Each of two vertical ball screws lifts a fork carriage by pushing up under a shelf. The screw's axis is the origin, and the two sides of the carriage are mirror images.

- Join the shelf to a steel plate with its face at x = 48 mm and a steel cheek with its face at y = 72 mm.
- The screw is 32 mm in diameter. Its nut pushes through a rubber pad, 62 × 96 mm, with up to 9.5 kN.
- Two 12 mm sleeves at y = ±32.5 mm join the nut to the shelf. They must slide vertically and float 1.5 mm sideways.
- An M8 × 1 switch at x = 27 mm, y = 0 watches the nut.
- On one side, position switches with faces at x = −35 mm, y = 51 mm must see the shelf pass 3 to 6 mm away.
- Leave y below −60 mm free for cables. 400 a year.

Since the nut pushes 48 mm away from the carriage plate, the shelf is a short, heavily loaded cantilever. I laser-cut it from 25 mm S355 and weld two edges, one to the plate and one to the cheek.

Even without the cheek's help, the root stress is 9,500 × 48/(122 × 25²/6) = 36 MPa. That keeps the weld stress low under repeated lifts.

A 38 mm bore leaves 3 mm around the screw, twice the nut's float. The sleeve holes are 15 mm, giving the 1.5 mm asked for, so the nut can settle without bending its screw. The switch has a tapped hole through the full thickness.

The free edge is at x = −31 mm, 4 mm from the position switches, and its inner corner has a 12 mm radius. The plate is flat and has no top or bottom, so one part turned over serves the other side.

CAD program (CadQuery, mm):

```python
"""Nut shelf."""

import cadquery as cq

SIDES = (-1, 1)
heel_x = 426
carriage_t = 25
carriage_y = 312
carriage_x = heel_x - carriage_t
cheek_t = 25
shelf_x, shelf_y, shelf_t, shelf_bore = 322, 165, 25, 38
nut_sleeve_d = 12
nut_float = 1.5
nut_switch_d = 8
nut_switch_x = 27
screw_x = 353
screw_y = 215
nut_pcd = 65
nut_spots = [(0, s * nut_pcd / 2) for s in SIDES]


def make_nut_shelf():
    """About the ball screw's axis; +y is the side of the cheek."""
    front, back, inner, outer = shelf_x - screw_x, carriage_x - screw_x, shelf_y - screw_y, carriage_y - cheek_t - screw_y
    return (
        cq.Workplane("XY", origin=(front, inner, 0))
        .box(back - front, outer - inner, shelf_t, centered=(False, False, True))
        .edges("|Z and <X and <Y")
        .fillet(12)
        .faces(">Z")
        .workplane(origin=(0, 0, 0))
        .hole(shelf_bore)
        .pushPoints(nut_spots)
        .hole(nut_sleeve_d + 2 * nut_float)
        .pushPoints([(nut_switch_x, 0)])
        .hole(nut_switch_d)
    )


result = make_nut_shelf()
```
